A 7.94 mm upright rod in a lifting column needs a guide at its top end for the lines that climb beside it. Measured from the rod's axis, all in one direction, an 8 mm cable runs at 13.4 mm and a 5 mm cable at 20.1 mm; on half of the rods there is only an 8 mm air hose, at 13.4 mm. Square to that direction, the flat wall of a moving tube slides past 8 mm from the axis. The lines weigh about 1 N. We need 100 guides a year, and one shape should serve all the rods.

One closed slot, 17 x 8.6 mm, takes both cables in a row, and the single hose as well. It leaves an 8 mm line 0.3 mm on each side, so the line is guided without being pinched. The body is 14 mm wide, which keeps it 1 mm clear of the sliding wall and leaves 2.7 mm beside the slot.

The round hole is 0.2 mm wider than the rod, for adhesive, and 16 mm of height keeps the clip square on it. I print it in PA12 powder: the load is tiny, a hundred a year don't justify a mould, and the slot comes out without further work. Both mouths of the slot are rounded to a 1 mm radius, because the lines would chafe on square edges as their loops move. At the mouths that leaves 1.7 mm of flat face beside the slot and 1.5 mm at its far end. Lines must be threaded through before their plugs go on.

The part in FreeCAD (millimetres):

```python
"""Mast clip."""

import FreeCAD as App
import Part
from FreeCAD import Vector

COLUMN_CABLE_Y = -8
COLUMN_CABLE_HOLE = 16
# The mast holds the cables' loops
MAST_D = 7.938
MAST_Y = 8
MAST_CLIP = 16
MOUTH_R = 1  # the lines rub on the slot's mouths


def slot(y, length, width):
    """An upright slot along y, centred on y, with its overall length."""
    r = width / 2
    low, high = y - length / 2 + r, y + length / 2 - r
    z = -MAST_CLIP
    a, b = Vector(r, high, z), Vector(-r, high, z)
    c, d = Vector(-r, low, z), Vector(r, low, z)
    wire = Part.Wire([
        Part.Arc(a, Vector(0, high + r, z), b).toShape(),
        Part.LineSegment(b, c).toShape(),
        Part.Arc(c, Vector(0, low - r, z), d).toShape(),
        Part.LineSegment(d, a).toShape(),
    ])
    return Part.Face(wire).extrude(Vector(0, 0, MAST_CLIP))


clip = slot((COLUMN_CABLE_Y - MAST_Y) / 2 - 2, MAST_Y - COLUMN_CABLE_Y + 4 + 14, 14)
clip = clip.cut(slot(COLUMN_CABLE_Y - MAST_Y, COLUMN_CABLE_HOLE + 1, 8.6))
clip = clip.cut(Part.makeCylinder(MAST_D / 2 + 0.1, MAST_CLIP, Vector(0, 0, -MAST_CLIP)))

# The slot's rims lie inside the outline and clear of the rod hole
rims = [
    e for e in clip.Edges
    if e.BoundBox.ZLength < 0.1 and e.BoundBox.XMax < 5 and e.BoundBox.YMax < -MAST_D / 2 - 1
]
clip = clip.makeFillet(MOUTH_R, rims)

result = clip
Part.show(result)
```
